- Guides two heavy things down onto a mower's chassis rails, and fixes where they sit.
- It stands upright on a flat rail top, 40 mm wide, which is the datum.
- At two places it locates a sheet-metal hood, lifted off by hand. The hood's tab is 5 mm thick, has a 12.8 mm hole, and rests with its underside 6 mm above the rail.
- At a third it enters a 14 mm hole in the flange of a 72 kg battery, which comes down on a hoist. The flange is 5 mm thick and lies on the rail. A pack turned the wrong way round has no hole there and must not seat.
- Outdoors; one design for all three places; 900 a year.

One peg has to suit a 12.8 mm and a 14 mm hole. A 12 mm diameter leaves 0.4 mm all round in the hood's tab, which places it well enough for its latches, and 1 mm in the battery's flange, which a swinging load needs.

The peg is 25 mm high. Its last 8 mm taper to 6 mm, so the hood may arrive 3.4 mm off centre and the battery 4 mm off and still find the way in. The straight part reaches 17 mm, 6 mm above the top of the resting tab, so the hood is already in line before it settles. At 25 mm the peg also holds a reversed battery visibly high.

It is turned from S235 bar and parted off. The steel welds readily to the rail, but a flat foot would leave the weld no place except a fillet round the peg, where the battery's flange has only 1 mm of room. A 3 mm fillet is still 2 mm high at the edge of the 14 mm hole, and would keep the flange that far off the rail. So the foot has a 3 mm x 45° chamfer, which leaves a 6 mm flat to stand on; the weld fills the chamfer and is dressed flush with the 12 mm diameter.

CAD program (CadQuery, mm):

```python
"""Locating peg. Two place the hood. The third enters the battery's flange, and keeps a pack that is the wrong way round from seating."""

import cadquery as cq

PEG_D = 12
PEG_H = 25
PEG_TIP = 8
PEG_FOOT = 3  # chamfer that the weld fills, dressed flush so that the battery's flange lies on the rail


peg = (
    cq.Workplane("XZ")
    .polyline(
        [
            (0, 0),
            (PEG_D / 2 - PEG_FOOT, 0),
            (PEG_D / 2, PEG_FOOT),
            (PEG_D / 2, PEG_H - PEG_TIP),
            ((PEG_D - 6) / 2, PEG_H),
            (0, PEG_H),
        ]
    )
    .close()
    .revolve(360, (0, 0, 0), (0, 1, 0))
)

result = peg
```
